A small cradle of about 0.8 kg in a lab robot tilts by 45 degrees, and this shaft turns it. All positions count along the axis from the cradle's middle. Two lugs under the cradle, each with an 8.02 mm bore and an M4 set screw in its middle, fill 40 to 50 mm on both sides. Ball bearings with an 8 mm bore sit at 55 to 60 mm on both sides. On the left, from 68 to 98 mm, is a worm gearbox with a hollow 8 mm output that has a flat inside, 3.5 mm from the axis. On the right the shaft may not pass 68 mm. The gearbox can give 3 N m at its peak. Spilled buffer may drip on it. We build 150 robots a year.

Bearings, lugs and gearbox all take 8 mm, so one plain diameter serves them. The shaft is sawn from stainless 303 bar to 166 mm, from −98 to +68 mm, and ground centreless to a light press fit in the bearings. A sharp sawn edge can start askew in a bearing's hardened bore, which then shaves the softer shaft as it is pressed in. Each end therefore has a chamfer of 0.6 mm at 45 degrees. That is 0.1 mm more than the depth of the flats, so no sharp edge is left where a flat runs out at the left end.

Torque passes through flats 0.5 mm deep. One runs 32 mm from the left end, 2 mm further than the gearbox, so the output slides fully home. It ends 6 mm before the bearing, which keeps a whole round seat. Two more, 8 mm long, sit under the lugs' set screws at 45 mm either side; they stop the lugs turning and leave no burr on the round when a lug is drawn off.

All three flats face the same way. The two lugs therefore line up with each other, and the cradle is not twisted when its screws are tightened.

At a flat the shaft is 7.5 mm across. Taken as a round of that size, 3 N m gives 16 × 3000 / (π × 7.5³) = 36 MPa.

The model, in build123d:

```python
"""Tilt shaft."""

import math
from build123d import *

X, Y, Z = Vector(1, 0, 0), Vector(0, 1, 0), Vector(0, 0, 1)
SIDES = (-1, 1)
SHAFT_FLAT = 0.5
END_CHAMFER = 0.6  # leads the shaft into its bearings; deeper than the flats, so that the left one has no sharp end
SPACER_L = 5
AT_NEST = Pos(-259, 160, 180)
NEST_HALF = 50
TILT_Y = -86
TILT_Z = -37
TILT_D = 8
PILLOW_T = 12
LUG_T = 10
PILLOW_X = NEST_HALF + SPACER_L + 1
GEARBOX_L = 30
TILT_SHAFT_X = (-PILLOW_X - PILLOW_T - GEARBOX_L, PILLOW_X + PILLOW_T)
AT_TILT = AT_NEST * Pos(0, TILT_Y, TILT_Z)
AT_LUGS = [AT_TILT * Pos(s * (NEST_HALF - LUG_T / 2), 0, 0) for s in SIDES]
ADD, CUT = Mode.ADD, Mode.SUBTRACT
ON_END = (Align.CENTER, Align.CENTER, Align.MIN)


def about(half, middle=0):
    return middle - half, middle + half


def outline(corners):
    """A face from its corners: (u, v), or (u, v, radius) where the corner is rounded."""
    points, marks = [Vector(*c[:2]) for c in corners], []
    for k, (corner, p) in enumerate(zip(corners, points)):
        back, on = (points[k - 1] - p).normalized(), (points[(k + 1) % len(points)] - p).normalized()
        radius, half = corner[2] if len(corner) > 2 else 0, math.radians(back.get_angle(on)) / 2
        run = radius / math.tan(half)
        marks.append((p + back * run, p + (back + on).normalized() * (radius / math.sin(half) - radius), p + on * run) if radius else (p, p, p))
    arcs = [Edge.make_three_point_arc(*m) for m in marks if (m[0] - m[2]).length > 1e-6]
    lines = [Edge.make_line(a[2], b[0]) for a, b in zip(marks, marks[1:] + marks[:1]) if (a[2] - b[0]).length > 1e-6]
    return Face(Wire(arcs + lines))


def rectangle(us, vs, radius=0):
    return outline([(us[0], vs[0], radius), (us[1], vs[0], radius), (us[1], vs[1], radius), (us[0], vs[1], radius)])


def prism(sketches, axis, span, mode=ADD):
    """Extrudes sketches along an axis; they are drawn in (y, z) for X, (x, z) for Y and (x, y) for Z."""
    plane = Plane.YZ if axis == X else Plane.XZ if axis == Y else Plane.XY
    faces = [Pos(axis * span[0]) * (plane * s) for s in (sketches if isinstance(sketches, list) else [sketches])]
    extrude(faces, amount=span[1] - span[0], dir=axis, mode=mode)


def block(xs, ys, zs, mode=ADD, radius=0):
    prism(rectangle(xs, ys, radius), Z, zs, mode)


def rounds(points, way, d, length, mode=ADD):
    with Locations(*[Plane(Vector(p), z_dir=way) for p in points]):
        Cylinder(d / 2, length, align=ON_END, mode=mode)


def spot(here, there):
    """Where a place lies in the piece that stands here."""
    return (here.inverse() * there).position


flats = [about(4, spot(AT_TILT, at).X) for at in AT_LUGS] + [(TILT_SHAFT_X[0], TILT_SHAFT_X[0] + GEARBOX_L + 2)]
with BuildPart() as p:
    rounds([(TILT_SHAFT_X[0], 0, 0)], X, TILT_D, TILT_SHAFT_X[1] - TILT_SHAFT_X[0])
    chamfer(p.edges().filter_by(GeomType.CIRCLE), END_CHAMFER)
    for xs in flats:
        block(xs, about(TILT_D), (-TILT_D, -TILT_D / 2 + SHAFT_FLAT), CUT)

result = p.part
```
